Behind a robot's control cabinet stands a lift mast that must be covered on its right side and at the back, from the table at z 832 to z 1750, while its left side stays open for the moving stage. In mm from the robot's middle, the cabinet's back wall is at y −110 and has M4 threads at x 197, z 1000 and 1680; the table ends at y 370 and has M4 threads at x 197, y −60, 120 and 240, and M5 threads at x 0 and 125, y 354. The fixed end of a cable chain, less than 30 N, hangs on the right side by two M5 screws at y 292 and 322, z 1462, which pass a spacer 37.75 mm thick between chain and cover, and the chain reaches out to x 142 and y 335; 200 a year, in paint mist.

Two walls and a corner make the whole cover, so it is one DC01 sheet, 1.9 mm thick, with an upright bend at the corner. The right wall stands at x 182, outside the chain, and the back wall at y 370, flush with the table's edge. The bend stiffens both walls over their 914 mm, which is enough for the chain's 30 N.

The edges at cabinet and table get 26 mm flanges to screw through. One turns outward along the cabinet's back wall and one outward along the table, where a key reaches their M4 screws from outside. The back wall's flange turns inward, since the table ends there.

The flanges stop short of the corners, so that each bends freely. Two 5.5 mm holes at z 1462 take the chain's screws. Laser and press brake need no special tool for 200 a year.

CAD program (CadQuery, mm):

```python
"""Shroud."""

import cadquery as cq

CLEAR = {3: 3.4, 4: 4.5, 5: 5.5, 6: 6.6, 8: 9, 10: 11}
SHEET = 1.9
HALF, TABLE_Z, TOP_Z = 370, 832, 1750
POST = 28.575
UPPER_BACK = -110
FRAME_OUT = HALF - SHEET
RAIL_SCREW_X = (0, 125)
SHROUD_X, SHROUD_SCREW_Y, SHROUD_SCREW_Z = (-60, 182), (-60, 120, 240), (1000, 1680)
CHAIN_Y, CHAIN_PITCH = (279, 335), 56
CHAIN_START = 1434


def folded(plane, leg, high, width, t=SHEET):
    """A sheet bent by a right angle. Its outer corner is the plane's origin, its legs run along -x and +y."""
    return (
        cq.Workplane(plane)
        .moveTo(-leg, 0)
        .lineTo(-2 * t, 0)
        .tangentArcPoint((0, 2 * t), relative=False)
        .lineTo(0, high)
        .lineTo(-t, high)
        .lineTo(-t, 2 * t)
        .tangentArcPoint((-2 * t, t), relative=False)
        .lineTo(-leg, t)
        .close()
        .extrude(width)
    )


SHROUD_BACK_SCREWS = [(x, FRAME_OUT - POST / 2) for x in RAIL_SCREW_X]
SHROUD_SIDE_SCREWS = [(SHROUD_X[1] + 15, y) for y in SHROUD_SCREW_Y]
STOP = 2 * SHEET + 0.5
SHROUD_FRONT_SCREWS = [(SHROUD_X[1] + 15, z) for z in SHROUD_SCREW_Z]
CHAIN_MID = sum(CHAIN_Y) / 2
CHAIN_SCREWS = [(CHAIN_MID + s * 15, CHAIN_START + CHAIN_PITCH / 2) for s in (-1, 1)]


def make_shroud():
    x0, x1 = SHROUD_X

    # side and back walls
    walls = folded(
        cq.Plane((x1, HALF, TABLE_Z + STOP), (0, 1, 0), (0, 0, 1)),
        HALF - UPPER_BACK - STOP,
        x1 - x0,
        TOP_Z - TABLE_Z - STOP,
    )

    # flanges at the front, the side and the back
    front_flange = folded(
        cq.Plane((x1 - SHEET, UPPER_BACK, TABLE_Z + 40), (0, -1, 0), (0, 0, 1)),
        STOP,
        26,
        TOP_Z - TABLE_Z - 40,
    )
    side_flange = folded(
        cq.Plane((x1 - SHEET, HALF - 40, TABLE_Z), (0, 0, -1), (0, -1, 0)),
        STOP,
        26,
        HALF - 40 - (UPPER_BACK + 10),
    )
    back_flange = folded(
        cq.Plane((x1 - 40, HALF, TABLE_Z), (0, 0, -1), (-1, 0, 0)),
        STOP,
        26,
        x1 - 40 - (x0 + 2),
    )
    shroud = walls.union(front_flange).union(side_flange).union(back_flange)

    # screw holes
    table = cq.Workplane("XY", origin=(0, 0, TABLE_Z))
    front = cq.Workplane("XZ", origin=(0, UPPER_BACK, 0))
    side = cq.Workplane("YZ", origin=(x1, 0, 0))
    return (
        shroud
        .cut(table.pushPoints(SHROUD_SIDE_SCREWS).circle(CLEAR[4] / 2).extrude(SHEET))
        .cut(table.pushPoints(SHROUD_BACK_SCREWS).circle(CLEAR[5] / 2).extrude(SHEET))
        .cut(front.pushPoints(SHROUD_FRONT_SCREWS).circle(CLEAR[4] / 2).extrude(-SHEET))
        .cut(side.pushPoints(CHAIN_SCREWS).circle(CLEAR[5] / 2).extrude(-SHEET))
    )


result = make_shroud()
```
